Four of these posts, 160 a year, bring 250 A through the floor of a vacuum chamber to its evaporation boats. Heights are from the floor's inner face.

- At +55: a copper block, held by an M8 screw that enters 11 mm.
- At +6: the top of an insulating bush, bore 16.2, with an FKM O-ring 16 × 2.5 in a seat 22.6 across. The vacuum is sealed here.
- From −25 down: an M16 nut 8 thick, a 4 mm cable tab, and two more such nuts.
- From −56 down: a water head with an M16 thread, then from −73 a 13 mm bore to −82, to be sealed by an O-ring 10.5 × 1.5 on the post. Its feed tube, 5 mm outside, rises to −12.

Water is at 20 °C and up to 4 bar, and a flow switch cuts the current below 0.5 l/min. Each post takes up to 260 W, an estimate. The next post is 50 mm away. No trapped air on the vacuum side.

The post is turned from oxygen-free copper, for current, heat and vacuum.

A collar 36 mm across sits on the bush and covers the O-ring's seat. Above it the post is 22 mm thick, to carry heat down. Below it is a 16 mm shank, threaded M16 for the nuts and the water head.

The 8 mm water bore stops at −6. That is 6 mm past the feed tube, so the water can turn, and 12 mm below the seal, so no wall has water on one side and vacuum on the other. From the seal's level to the water the copper drops 260 × 12 / (201 × 0.39) = 40 K. The step from copper into water is larger. At 0.5 l/min the bore's wall passes some 0.0035 W/mm²K, an estimate, so the bored shank gives off √(0.0035 × 25 × 151 × 0.39) = 2.3 W/K and stands 260/2.3 = 113 K above the water. The seal then reaches 20 + 113 + 40 = 173 °C. FKM stands that, being good to 200 °C; nitrile doesn't.

The thread's root round the bore is the tightest place for the current: 250/94 = 2.7 A/mm².

The lower end is a 12.9 mm nose with a groove that squeezes its O-ring by 23%. A 2 mm cross hole vents the M8 thread.

The model, in CadQuery:

```python
"""Electrode."""

import cadquery as cq

PITCH = {2: 0.4, 3: 0.5, 4: 0.7, 5: 0.8, 6: 1, 8: 1.25, 12: 1.75, 16: 2}
GROOVE_W = 3.3
ELECTRODE_D = 16
ELECTRODE_TOP = 55
ELECTRODE_THREAD_END = -66
ELECTRODE_END = -80
BUSH_T = 6
WATER_BORE = 8
WATER_TOP = -6
NOSE_BORE = 13
NOSE_SEAL_Z = -76.5
NOSE_GROOVE = (10.7, 2)


def tap_drill(d):
    return round(d - PITCH[d] + 0.01, 1)


def rod(d, z0, z1):
    return cq.Workplane("XY", origin=(0, 0, z0)).circle(d / 2).extrude(z1 - z0)


def tap_hole(d, deep, top):
    """A blind thread down from the top, drilled three pitches deeper."""
    return rod(d, top - deep, top).union(rod(tap_drill(d), top - deep - 3 * PITCH[d], top))


def ring_groove(inside, z0, z1, width=GROOVE_W):
    return (
        cq.Workplane("XY", origin=(0, 0, z0))
        .circle(inside / 2 + width)
        .circle(inside / 2)
        .extrude(z1 - z0)
    )


def make_electrode():
    r, nose, (root, wide) = ELECTRODE_D / 2, NOSE_BORE / 2 - 0.05, NOSE_GROOVE
    electrode = (
        cq.Workplane("XZ")
        .moveTo(0, ELECTRODE_END)
        .lineTo(nose - 0.5, ELECTRODE_END)
        .lineTo(nose, ELECTRODE_END + 0.5)
        .lineTo(nose, ELECTRODE_THREAD_END - 1.5)
        .lineTo(r, ELECTRODE_THREAD_END)
        .lineTo(r, BUSH_T)
        .lineTo(18 - 0.5, BUSH_T)
        .lineTo(18, BUSH_T + 0.5)
        .lineTo(18, BUSH_T + 8 - 1)
        .lineTo(18 - 1, BUSH_T + 8)
        .lineTo(11 + 2, BUSH_T + 8)
        .tangentArcPoint((11, BUSH_T + 8 + 2), relative=False)
        .lineTo(11, ELECTRODE_TOP - 0.5)
        .lineTo(11 - 0.5, ELECTRODE_TOP)
        .lineTo(0, ELECTRODE_TOP)
        .close()
        .revolve(360, (0, 0, 0), (0, 1, 0))
    )
    vent = cq.Workplane("YZ", origin=(0, 0, ELECTRODE_TOP - 16)).circle(2 / 2).extrude(11)
    return (
        electrode
        .cut(ring_groove(root, NOSE_SEAL_Z - wide / 2, NOSE_SEAL_Z + wide / 2))
        .cut(rod(WATER_BORE, ELECTRODE_END, WATER_TOP))
        .cut(tap_hole(8, 14, ELECTRODE_TOP))
        .cut(vent)
    )


result = make_electrode()
```
